At the front end of a robot welding torch, one small piece joins the copper neck, the gas nozzle and the contact tip, and passes 350 A for half the time. Starting from the neck's end face, the neck offers an M12 thread 10 mm deep, the nozzle's M12 thread covers 0 to 9 mm, and the tip, with an M6 thread 7 mm long, seats at 22 mm, inside a nozzle bore of 16 mm. A 4 mm wire liner runs up the middle to the tip, and the shielding gas that comes along it has to get out into the nozzle; 400 new torches a year need one, close to the arc.

Neck and nozzle share the M12 size, so one continuous thread 19 mm long serves both: 10 mm in the neck and 9 in the nozzle. In front of it the body narrows to 9.5 mm, which leaves 3.25 mm all round for gas in the 16 mm nozzle.

The bore is 5 mm, which is also the core of the M6 thread for the tip. Round the 4 mm liner it leaves 7.1 mm² for gas. One 2.5 mm hole drilled right across gives two outlets with 9.8 mm² together, so they do not choke the flow. They lie just in front of the nozzle's thread.

I turn it from brass C360. Copper conducts better but cuts slowly, and the current path is short. At 350 A the 13 mm long nose loses only about 2 W, little beside the arc's heat.

The part in build123d (millimetres):

```python
"""Tip holder. z = 0 is its rear end, 10 mm inside the neck; the neck's end face is at z = 10, and the tip seats at z = 32."""

import math
from collections import namedtuple
from build123d import *

Cut = namedtuple("Cut", "kind side top bottom size points cored fine", defaults=(0, 0))  # fine: the pitch of a fine thread
Turned = namedtuple("Turned", "outside inside", defaults=((),))  # steps (diameter, up to z), from z = 0
CLEARANCE = {3: 3.4, 4: 4.5, 5: 5.5, 6: 6.6, 8: 9, 10: 11, 12: 13.5, 16: 18}
PITCH = {3: 0.5, 4: 0.7, 5: 0.8, 6: 1, 8: 1.25, 10: 1.5, 12: 1.75, 16: 2}
LEAD_IN = 0.5
CENTRE = [(0, 0)]


def polar(radius, angle, about=(0, 0)):
    return about[0] + radius * math.cos(math.radians(angle)), about[1] + radius * math.sin(math.radians(angle))


def rect(u0, u1, v0, v1, r=0):
    return [(u0, v0, r), (u1, v0, r), (u1, v1, r), (u0, v1, r)]


def square(side, r=0, about=(0, 0)):
    return rect(about[0] - side / 2, about[0] + side / 2, about[1] - side / 2, about[1] + side / 2, r)


def sign(side):
    return 1 if side[0] == "+" else -1


def drilled(side, top, bottom, d, points=CENTRE):
    return Cut("drill", side, top, bottom, d, points)


def tapped(side, top, bottom, m, points=CENTRE):
    return Cut("tap", side, top, bottom, m, points)


def pitch_of(cut):
    return cut.fine or PITCH.get(cut.size, 0)


def drill_depth(cut):
    """How deep the drill's full diameter goes: under a tap or reamer it leaves room for the lead."""
    return abs(cut.top - cut.bottom) + {"tap": 2 * pitch_of(cut), "ream": 1, "deep seat": 0.6}.get(cut.kind, 0)


TIP_HOLDER = Turned([(12, 19), (9.5, 32)], [(5, 32)])  # M12 for neck and nozzle; the gas passes round the liner to the cross holes
TIP_HOLDER_CUTS = [tapped("+Z", 32, 23.5, 6), drilled("+X", 4.75, -5.75, 2.5, [(0, 21.5)])]


def spot(axis, level, at=(0, 0)):
    u, v = at[:2]
    return Vector({"X": (level, u, v), "Y": (u, level, v), "Z": (u, v, level)}[axis[-1]])


def corners(outline, inset=0):
    """Each corner of an outline, moved inward by inset, as one point or as the three points of its arc."""
    points = [Vector(p[0], p[1]) for p in outline]
    hand = math.copysign(1, sum(a.cross(b).Z for a, b in zip(points, points[1:] + points[:1])))
    for k, point in enumerate(points):
        come, go = (point - points[k - 1]).normalized(), (points[(k + 1) % len(points)] - point).normalized()
        turn = math.atan2(come.cross(go).Z, come.dot(go))
        point += Vector(-come.Y - go.Y, come.X + go.X) * (hand * inset / (1 + come.dot(go)))
        if not outline[k][2]:
            yield [point]
            continue
        radius = max(outline[k][2] - inset * hand * math.copysign(1, turn), min(outline[k][2], 1))
        tangent = radius * math.tan(abs(turn) / 2)
        yield [point - come * tangent, point + (go - come).normalized() * (radius / math.cos(turn / 2) - radius), point + go * tangent]


def loop(axis, level, outline, inset=0):
    bends = [[spot(axis, level, (p.X, p.Y)) for p in corner] for corner in corners(outline, inset)]
    edges = []
    for this, following in zip(bends, bends[1:] + bends[:1]):
        if len(this) == 3:
            edges.append(Edge.make_three_point_arc(*this))
        if (following[0] - this[-1]).length > 1e-5:
            edges.append(Edge.make_line(this[-1], following[0]))
    return Wire(edges)


def prism(axis, start, end, outline, inset=0):
    return Solid.extrude(Face(loop(axis, start, outline, inset)), spot(axis, end - start))


def spun(axis, profile, at=(0, 0)):
    """A solid of revolution through points (diameter, level)."""
    points = [spot(axis, level, (at[0] + d / 2, at[1])) for d, level in profile]
    return Solid.revolve(Face(Wire.make_polygon(points)), 360, Axis(spot(axis, 0, at), spot(axis, 1)))


def hole_profile(cut):
    """Points (diameter, depth) down the wall of a round feature."""
    d, depth, point = cut.size, abs(cut.top - cut.bottom), 0.5 / math.tan(math.radians(59))
    if cut.kind in ("tap", "ream"):
        core = d - pitch_of(cut) if cut.kind == "tap" else round(d) - (0.2 if d <= 13 else 0.5)
        return [(d, 0), (d, depth), (core, depth), (core, drill_depth(cut)), (0, drill_depth(cut) + core * point)]
    if cut.kind == "deep seat":
        return [(d, 0), (d, depth), (round(d) - 0.5, depth), (round(d) - 0.5, drill_depth(cut)), (0, drill_depth(cut))]
    if cut.kind == "countersink":
        return [(2.3 * d, 0), (CLEARANCE[d], (2.3 * d - CLEARANCE[d]) / 2), (CLEARANCE[d], depth), (0, depth)]
    mouth = [(d + 2 * LEAD_IN, 0), (d, LEAD_IN)] if cut.kind == "seat" else [(d, 0)]
    return [*mouth, (d, depth), (0, depth + d * point * (cut.kind == "drill"))]


def machine(cuts):
    """Takes faces, pockets, seats and holes out of the part that is being built."""
    tools = []
    for cut in cuts:
        if cut.kind in ("face", "pocket"):
            tools.append(prism(cut.side, cut.top + sign(cut.side) * 0.5, cut.bottom, cut.size))
        else:
            profile = [(d, cut.top - sign(cut.side) * depth) for d, depth in [(0, 0), *hole_profile(cut)]]
            tools += [spun(cut.side, profile, at) for at in cut.points]
    if tools:
        add(tools, mode=Mode.SUBTRACT)


def stepped(steps, out):
    """Points (diameter, z) along turned steps, with a lead-in on each edge; out is 1 for a shaft and -1 for a bore."""
    points, start = [], 0
    for k, (d, end) in enumerate(steps):
        before, after = (out * (d - steps[n][0]) if 0 <= n < len(steps) else math.inf for n in (k - 1, k + 1))
        edge = min(LEAD_IN if d > 15 else 0.3, (end - start) / 3)
        least = 20 if out < 0 and d < 17 else 3 * edge  # the steps inside a small bore stay sharp
        points += [(d - 2 * out * edge, start), (d, start + edge)] if before > least else [(d, start)]
        points += [(d, end - edge), (d - 2 * out * edge, end)] if after > least else [(d, end)]
        start = end
    return points


def turned(sizes):
    inside = stepped(sizes.inside, -1) or [(0, 0), (0, sizes.outside[-1][1])]
    return spun("Z", stepped(sizes.outside, 1) + inside[::-1])


def tooth_gaps(gear):
    """What is cut from between involute teeth of 20 degrees; a tooth stands on +x."""
    # The flanks stay as hobbed and hardened, and are thinned for the quench's growth
    pitch, pressure = gear.module * gear.teeth / 2, math.radians(20)
    base, root, tip = pitch * math.cos(pressure), pitch - 1.25 * gear.module, pitch + 1.1 * gear.module

    def flank(tooth, hand, *radii):
        rolls = [math.acos(min(base / radius, 1)) for radius in radii]
        halves = [(math.pi / 2 - gear.lash / gear.module) / gear.teeth + math.tan(pressure) - pressure - math.tan(roll) + roll for roll in rolls]
        return [spot("Z", gear.start, polar(radius, 360 * tooth / gear.teeth + hand * math.degrees(half))) for radius, half in zip(radii, halves)]

    foot, edges = max(base, root), []
    for k in range(gear.teeth):
        edges += [Edge.make_three_point_arc(*flank(k, hand, foot, pitch, tip)) for hand in (1, -1)]
        edges += [Edge.make_line(*flank(k, hand, root, foot)) for hand in (1, -1) if foot > root]
        edges += [Edge.make_line(*flank(k, -1, tip), *flank(k, 1, tip)), Edge.make_line(*flank(k, 1, root), *flank(k + 1, -1, root))]
    return Solid.extrude(Face(loop("Z", gear.start, square(3 * tip)), [Wire(edges)]), (0, 0, gear.end - gear.start))


def key_slot(keyway, start, end, play=0):
    return prism("Z", start, end, rect(0, keyway.reach - play, play / 10 - keyway.width / 2, keyway.width / 2 - play / 10))


sizes = TIP_HOLDER
cuts = TIP_HOLDER_CUTS
gear = None
keyway = None

with BuildPart() as piece:
    add(turned(sizes))
    machine(cuts)
    if keyway:
        add(key_slot(keyway, 0, sizes.outside[-1][1]), mode=Mode.SUBTRACT)
    if gear:
        add(tooth_gaps(gear), mode=Mode.SUBTRACT)

result = piece.part
```
